A servo motor's stator has twelve coils round a rotor. This sheet, stacked to 75 mm, carries the field through the coils. All distances are from the shaft's axis.

- The rotor is 40.6 across and needs 0.5 mm of running clearance.
- Coils come ready-wound on bobbins with an opening 6.2 wide. They slide on from outside, one every 30°, and must stop with their inner face at 22.7.
- A separate iron ring closes round the coils afterwards. It has twelve notches, 6.1 wide, with their floors at 39.92.
- The field alternates at up to 300 Hz. The stack takes 11.9 N m at peak.
- All twelve poles must stay true to one bore.
- 1.5 million sheets a year.

Coils that arrive from outside need parallel teeth with open outer ends, yet the poles must hold one bore. So all twelve teeth are one star, joined at the bore by bridges.

A bridge shunts flux past the rotor, so it is kept at about 0.5, one sheet thickness. The bore is 41.6. Each tooth is 6 wide, with 0.1 a side in the bobbin. A shoe 8 wide at 22.6 stops the bobbin and gathers flux from the rotor. The tooth ends at 39.9, which puts its last millimetre in the outer ring's notch, where it passes torque and flux.

M400-50A in 0.5 mm limits eddy losses at 300 Hz. At 1.5 million sheets a progressive die is the natural tool: it cuts the bore, then blanks the star round it. A bonding coat on the strip joins the stack without welds, which would short the sheets.

CAD program (CadQuery, mm):

```python
"""Tooth lamination."""

import math
import cadquery as cq

SLOTS = 12
STATOR_BORE = 41.6
SHEET = 0.5
TOOTH_W, SHOE_W, SHOE_BACK, BRIDGE, YOKE_FLAT, TOOTH_NOTCH = 6, 8, 22.6, 0.5, 38.9, 1


def polar(radius, angle):
    return radius * math.cos(math.radians(angle)), radius * math.sin(math.radians(angle))


def swung(place, angle):
    """(x, y) after a turn about Z."""
    return polar(math.hypot(*place), math.degrees(math.atan2(place[1], place[0])) + angle)


def round_the_axis(points, count):
    """One sector's points, repeated evenly round Z."""
    return [swung(place, 360 / count * k) for k in range(count) for place in points]


def tooth_outline():
    """The star of teeth, which thin bridges link at the bore."""
    tip, bridge = YOKE_FLAT + TOOTH_NOTCH, polar(STATOR_BORE / 2 + BRIDGE, 180 / SLOTS - 2.5)
    half = [(tip, TOOTH_W / 2), (SHOE_BACK, TOOTH_W / 2), (SHOE_BACK, SHOE_W / 2), bridge]
    return round_the_axis([(x, -y) for x, y in half[::-1]] + half, SLOTS)


result = (
    cq.Workplane("XY")
    .circle(STATOR_BORE / 2)
    .polyline(tooth_outline())
    .close()
    .extrude(SHEET)
)
```
